A loader crane's lift cylinder pushes a pin that is tied back to the column by a pair of links, one on each side. Design the link.

- It joins two parallel pins, ground to 64.78 mm, 520 mm apart.
- Room along the pins: 31 mm, between the column head's face and the pin's own head.
- The pins must not turn in the link. Each has a flag, held by an M8 screw 72 mm from the pin's axis, on the line toward the other pin.
- Pull up to 350 kN on each link, near the top of the boom's travel; some push near the bottom.
- The load repeats with every lift.
- Both sides take the same piece: 800 a year.

350 kN along a line between two holes calls for a flat bar with round eyes. I make it 30 mm thick, which fits the 31 mm of room. Each eye has a 65 mm radius round a 65 mm bore, so 65 mm of width is left beside the hole: 350 kN / (65 × 30) = 179 MPa. The waist is 66 mm wide and bears 177 MPa, so no part of the bar is idle.

At the edge of a loaded bore the peak is two to three times the mean, which would pass the yield of S355. I therefore use wear steel of 450 HB. The outline is flame cut and the eyes are bored.

Curves of 140 mm radius run from eyes to waist. At the M8 holes they still leave about 77 mm of width, so even less the hole the mean stress is 170 MPa, no higher than at the waist. The edge of such a hole peaks at about 2.7 times the mean, though, or 460 MPa. Under a load that repeats, the link is therefore weaker there than at the waist, and about as highly stressed as at the edge of the bores. Both ends have that hole, and the link fits either way round.

The part in CadQuery (millimetres):

```python
"""Lift link. A dog bone with hollow flanks."""

import cadquery as cq

PIN_D = 65
LINK_T = 30
LINK_R = 65
FLAG_SCREW = 72
LIFT_LINK = 520

length = LIFT_LINK

link = (
    cq.Workplane("XZ")
    .pushPoints([(0, 0), (length, 0)])
    .circle(LINK_R)
    .extrude(-LINK_T)
)
bar = cq.Workplane("XZ").center(length / 2, 0).rect(length, 66).extrude(-LINK_T)
link = (
    link.union(bar)
    .edges("|Y")
    .filter(lambda e: 30 < abs(e.Center().z) < 36)
    .fillet(140)
)

pins = (
    cq.Workplane("XZ")
    .pushPoints([(0, 0), (length, 0)])
    .circle(PIN_D / 2)
    .extrude(-LINK_T)
)
screws = (
    cq.Workplane("XZ")
    .pushPoints([(x, 0) for x in (FLAG_SCREW, length - FLAG_SCREW)])
    .circle(4)
    .extrude(-LINK_T)
)

result = link.cut(pins).cut(screws)
```
